A survey quadcopter carries its control aerial in a small can under the front arm. This part closes the can from below and carries the aerial.

- The can is nylon, 43 mm outside and 40.4 mm inside, with its mouth facing down. Its 1.3 mm wall can flex.
- Inside it has a groove 41.3 mm across, from 6.5 to 9 mm above the mouth.
- The aerial is 30 mm across, 16 mm high and weighs 8 g. It is bonded on, level with the mouth, and its lead leaves upward.
- The aerial must come out together with this part, by hand.
- The part must let 2.4 GHz through.
- Worst load: a touchdown of about 4 g, so less than 1 N.
- Outdoors, in light rain.
- 200 a year.

The can already has a groove and a wall that flexes, so the cap snaps in and needs no screws. PA12 passes 2.4 GHz, and powder printing makes the undercut barbs without a tool, which suits 200 a year.

A 2 mm disc, 43 mm across, continues the can's outside, with its lower edge rounded to 1 mm. The spigot above it is three tongues, 8 mm wide and 9 mm high, on a circle 40.2 mm across, 0.1 mm clear of the bore. Their 1.5 mm wall leaves 37.2 mm inside for the 30 mm aerial.

Three barbs, one on each tongue and as wide, stand 0.35 mm beyond the bore. Their upper sides taper, so a push spreads the can's wall and bends the tongues in. Their flat lower sides sit 6.6 mm above the mouth, just inside the groove. With only three barbs, squeezing the can between them makes it bulge at the barbs and frees the cap.

The gaps between the tongues are what lets the cap come out by hand. The can must bulge 0.35 mm to clear the barbs, and a spigot that ran all round would stop the squeeze after 0.1 mm, which gives a bulge of about 0.1 mm. Between the tongues, which stand straight on the disc, the can's wall has 5.2 mm to go in before it meets the aerial. It needs about 0.5 mm: a ring pressed in at three points bulges between them by 0.9 of that, and by 0.75 of it at the edges of an 8 mm barb, so 0.35 / 0.75 = 0.47 mm. For a band of the wall 20 mm high, in nylon of 1700 MPa, that takes about 20 N at each of three fingertips, one between each two barbs. The barbs are out of sight, so three notches in the disc's edge, 1 mm deep, show where to press. They end under the can's wall, and don't open into it.

The part in CadQuery (millimetres):

```python
"""Front housing cap."""

import cadquery as cq

GLUE = 0.1  # here the play between each tongue and the bore
LEAD_IN = 0.4
HOUSING_D = 43
HOUSING_WALL = 1.3
FRONT_CAP_H = 2
CAP_SPIGOT, CAP_BARB, CAP_BARBS, CAP_BARB_W = 9, 0.35, 3, 8  # height; the barbs' reach beyond the bore, count and width, which is their tongues' too


def half_section(points):
    """The half section of a round piece about z, from (diameter, z) points."""
    return cq.Workplane("XZ").polyline([(d / 2, z) for d, z in points]).close()


def cap_spigot():
    """Three tongues with barbs, which catch in the housing's groove. A squeeze between the tongues bulges its wall, and frees them."""
    d, top = HOUSING_D - 2 * HOUSING_WALL - 2 * GLUE, CAP_SPIGOT
    barb = d + 2 * (GLUE + CAP_BARB)
    ring = half_section([
        (d - 3, -1), (d, -1), (d, top - 2.4), (barb, top - 2.4),
        (barb, top - 1.6), (d - LEAD_IN, top), (d - 3, top),
    ]).revolve(360, (0, 0), (0, 1))
    # only the tongues are left, so that the wall has room to go in between them
    tongues = cq.Workplane("XY").polarArray(d / 2, 0, 360, CAP_BARBS).box(6, CAP_BARB_W, 2 * top)
    return ring.intersect(tongues)


# notches that show where to squeeze
notches = (
    cq.Workplane("XY")
    .polarArray(HOUSING_D / 2, 180 / CAP_BARBS, 360, CAP_BARBS)
    .circle(1)
    .extrude(-FRONT_CAP_H)
)

result = (
    cq.Workplane("XY")
    .circle(HOUSING_D / 2)
    .extrude(-FRONT_CAP_H)
    .faces("<Z")
    .edges()
    .fillet(1)
    .union(cap_spigot())
    .cut(notches)
)
```
